People will pick up this motor by its encoder lead, so the lead must be anchored where it leaves the metal rear cover.

- The lead is 6 mm thick. A hexagonal metal ferrule, 8 mm across flats and 3 mm long, is crimped on its jacket and rests by its corners on the cover's face.
- That face is flat, 21.4 mm wide. The lead comes out square to it, from a counterbore of 8.2 mm that already holds the water seal.
- Two M2 × 6 screws, 8.2 mm either side of the lead, with washers 4.3 mm across and 0.8 mm thick; the threads are 3.7 mm deep.
- The lead may be pulled, pushed and twisted, and bent where it comes out.
- Outdoor temperatures from -10 to 40 °C, with splashing.

We build 50,000 motors a year, with one of these on each.

The ferrule already grips the jacket, so this piece only has to trap the ferrule. A hexagonal pocket, 8.3 mm across flats at its mouth, stops it from twisting. A lip 1.5 mm thick with a 6.2 mm hole stops it from pulling out, and the cover's face, under its six corners, stops it from being pushed in. The pocket is 3.1 mm deep, so the 3 mm ferrule has 0.1 mm of play and the screws clamp the outlet, not the ferrule.

It is moulded in glass-filled PBT, which stays stiff and takes up little water. It parts at its underside and needs no slides; the pocket has 1° of draft.

The foot is 2.2 mm thick. With the washers that leaves 3 mm of screw in the 3.7 mm threads. Round the lead a boss rises to 4.6 mm; at 11.8 mm across it just clears the washers. The mouth of the hole is flared by 0.4 mm, so that a bent lead does not lie on a sharp edge.

The model, in FreeCAD:

```python
"""Encoder outlet. Its hexagonal pocket holds the lead's ferrule against twist, its lip against pull, and the cover's seat against push."""

import math

import FreeCAD as App
import Part
from FreeCAD import Vector

M2_HOLE = 2.4
EAR_D = 5.2
OUTLET_PITCH, OUTLET_T, OUTLET_D, OUTLET_H, OUTLET_LIP, OUTLET_HOLE = 16.4, 2.2, 12, 4.6, 1.5, 6.2
PLASTIC_DRAFT = 1
FERRULE_AF = 8
FERRULE_PLAY = 0.15
OUTLET_SCREWS = [(s * OUTLET_PITCH / 2, 0) for s in (-1, 1)]


def half_section(points):
    """A face to revolve about Z, from points (radius, z)."""
    corners = [Vector(r, 0, z) for r, z in points]
    return Part.Face(Part.makePolygon(corners + corners[:1]))


def bore_section(contour, past=2):
    """All that lies inside a bored contour, running on past both ends."""
    (r0, z0), (r1, z1) = contour[0], contour[-1]
    return half_section([(0, z0 - past), (r0, z0 - past), *contour, (r1, z1 + past), (0, z1 + past)])


def hexagon(apothem, z):
    """A hexagonal wire at height z, with a corner on +x."""
    radius = apothem / math.cos(math.radians(30))
    corners = [Vector(radius * math.cos(math.radians(60 * i)), radius * math.sin(math.radians(60 * i)), z) for i in range(6)]
    return Part.makePolygon(corners + corners[:1])


depth, way = OUTLET_H - OUTLET_LIP, OUTLET_HOLE / 2

outline = [(OUTLET_PITCH / 2 + 1, 2.2), (2.2, 5.5), (-2.2, 5.5), (-OUTLET_PITCH / 2 - 1, 2.2), (-OUTLET_PITCH / 2 - 1, -2.2), (-2.2, -5.5), (2.2, -5.5), (OUTLET_PITCH / 2 + 1, -2.2)]
web = Part.Face(Part.makePolygon([Vector(x, y, 0) for x, y in outline + outline[:1]])).extrude(Vector(0, 0, OUTLET_T))
ears = [Part.makeCylinder(EAR_D / 2 - 0.1, OUTLET_T, Vector(x, y, 0)) for x, y in OUTLET_SCREWS]
outlet = Part.makeCylinder(OUTLET_D / 2, OUTLET_T).multiFuse([web] + ears).removeSplitter()

boss = Part.makeCone(OUTLET_D / 2 - 0.1, OUTLET_D / 2 - 0.2, OUTLET_H - OUTLET_T, Vector(0, 0, OUTLET_T))
outlet = outlet.fuse(boss).removeSplitter()
outlet = outlet.makeFillet(0.8, [e for e in outlet.Edges if abs(e.CenterOfMass.z - OUTLET_H) < 1e-4])

apothem = FERRULE_AF / 2 + FERRULE_PLAY
pocket = Part.makeLoft([hexagon(apothem, 0), hexagon(apothem - depth * math.tan(math.radians(PLASTIC_DRAFT)), depth)], True, True)
outlet = outlet.cut(pocket)

bore = bore_section([(way, depth), (way, OUTLET_H - 0.4), (way + 0.4, OUTLET_H)]).revolve(Vector(0, 0, 0), Vector(0, 0, 1), 360)
outlet = outlet.cut(bore)

for x, y in OUTLET_SCREWS:
    outlet = outlet.cut(Part.makeCylinder(M2_HOLE / 2, OUTLET_T + 0.2, Vector(x, y, -0.1)))

result = outlet.removeSplitter()
Part.show(result)
```
